Under a cleaning robot, this part joins the dust bin to the station that sucks it empty. Heights are from the floor, x and y from the robot's centre, y to the tail. The belly lies at z 12 with an opening 24.2 x 26.2 mm centred on (0, 47). The bin's underside is at z 26.5, with a foam ring 2.2 mm thick below it. Bosses for 2.9 mm screws are at (±20, 28). A rubber flap 23.4 x 29.4 x 1.5 mm, centred on y 45.5, must shut upward and open downward. The station's foam ring, 35 x 41 mm outside and 27.4 x 33.4 inside, also centred on y 45.5, has its free top at z 9.3 as the robot slides over it. Mop pads of 125 mm spin about (±63, 107), and a roller guard ends at y 20. Suction reaches 0.2 bar. Volume: 100,000 a year.

The foam arrives sideways, so the plate has to pass over it before pressing on it. I put the face at z 9.5, 0.2 mm above the free foam, and lower a frame round the flap to 8.5. Its 45 degree edges ride onto the ring and squeeze it by 0.8 mm in 3. The rim of the flap's pocket has a 45 degree chamfer of 1 mm all round, because the ring's front side crosses the pocket at each docking and springs back to 9.3: it would catch 0.8 mm deep on a square front rim, then on the rear rim as the robot leaves. The chamfer ends 0.7 mm short of the docked foam.

A chimney with a bore of 20 x 22 mm and 1.9 mm walls rises to z 25 and leaves 1.5 mm for the upper foam. The flap lies in a pocket of 24 x 30 mm. It is fixed on the 5.5 mm ledge in front and shuts against ledges of 2 mm or more on the other sides. The station pulls it open with up to 0.02 x 440 = 9 N.

The plate is 80 mm wide and 2.5 mm thick, and its rear corners are cut back to 3.8 mm from the pads. The frame's rear corners overhang that cut by 1.1 mm, so the part clears the pads by 2.7 mm. ABS is tough enough, and chimney and frame come in one moulding.

CAD program (CadQuery, mm):

```python
"""Port plate. The ribbed plate between roller and mops, with the chimney through which the bin is emptied."""

import math
import cadquery as cq

DRAFT = 0.6  # degrees, on the chimney, its bore and the cut-back for the mops; the plate's rim, the flap's pocket, screw holes and low ribs have none
SIDES = (1, -1)
CLEAR = {2.2: 2.5, 2.9: 3.3, 3.5: 4}


def both(*spots):
    """Each spot, and its mirror image across x = 0."""
    return [(s * x, *rest) for x, *rest in spots for s in SIDES]


def prism(half, y0, y1, r, z0, z1, draft=DRAFT):
    """The rounded outline at height z0, extruded to z1; its sides lean in by the draft."""
    outline = cq.Sketch().rect(2 * half, y1 - y0).vertices().fillet(r)
    return cq.Workplane("XY", origin=(0, (y0 + y1) / 2, z0)).placeSketch(outline).extrude(z1 - z0, taper=draft)


MOUTH = (12.5, 30, 61)
BELLY = 12
MOP = (63, 107)
PORT, PORT_Z, PORT_SCREWS = (10, 36, 58), 9.5, both((20, 28))  # emptying port: half width, y0, y1
BIN_Z = (26.5, 75)


def mop_recess(grow, z0, z1):
    """Two round cut-backs under the mop axes."""
    r = 66 + grow
    tip = r - (z1 - z0) * math.tan(math.radians(DRAFT))
    cone = cq.Solid.makeCone(r, tip, z1 - z0, cq.Vector(*MOP, z0))
    return cq.Workplane(obj=cone).mirror("YZ", union=True)


def port_hole(grow, z0, z1):
    return prism(PORT[0] + grow, PORT[1] - grow, PORT[2] + grow, 2 + grow, z0, z1)


base = cq.Workplane("XY", origin=(0, 0, PORT_Z))

plate = prism(40, 23, 72, 1.5, PORT_Z, BELLY, 0).cut(mop_recess(0.3, PORT_Z, BELLY + 1))

seat = PORT_Z - 1  # a sloped frame round the flap rides onto the station's gasket
plate = (
    plate
    .union(port_hole(1.9, BELLY, BIN_Z[0] - 1.5))
    .union(prism(16.8, MOUTH[1] - 5.5, MOUTH[2] + 4.5, 7.5, PORT_Z, seat, 45))
)

field = base.pushPoints(both((27.5, 52))).rect(21, 36).extrude(0.6)
field = field.cut(mop_recess(2, PORT_Z - 1, BELLY))
for turn in (30, -30):
    lattice = cq.Sketch().push(both(*[(x, 45) for x in range(12, 50, 7)])).rect(1.2, 60, angle=turn)
    field = field.cut(cq.Workplane("XY", origin=(0, 0, PORT_Z - 1)).placeSketch(lattice).extrude(BELLY - PORT_Z + 1))
plate = plate.cut(field)

plate = (
    plate
    .cut(port_hole(0, PORT_Z, BIN_Z[0]))
    .cut(prism(12, MOUTH[1] + 0.5, MOUTH[2] - 0.5, 2, seat, PORT_Z + 1.6, 0))
    .cut(prism(13, MOUTH[1] - 0.5, MOUTH[2] + 0.5, 3, seat, PORT_Z + 0.5, 45))  # a 1 mm chamfer on the pocket's rim, over which the gasket slides out
)

# the seam round the screws' strip
plate = (
    plate
    .cut(base.pushPoints(both((27.5, 32.5))).rect(21, 1).extrude(0.6))
    .cut(base.pushPoints(both((38.5, 28.75))).rect(1, 8.5).extrude(0.6))
)

result = plate.cut(base.pushPoints(PORT_SCREWS).circle(CLEAR[2.9] / 2).extrude(BELLY - PORT_Z))
```
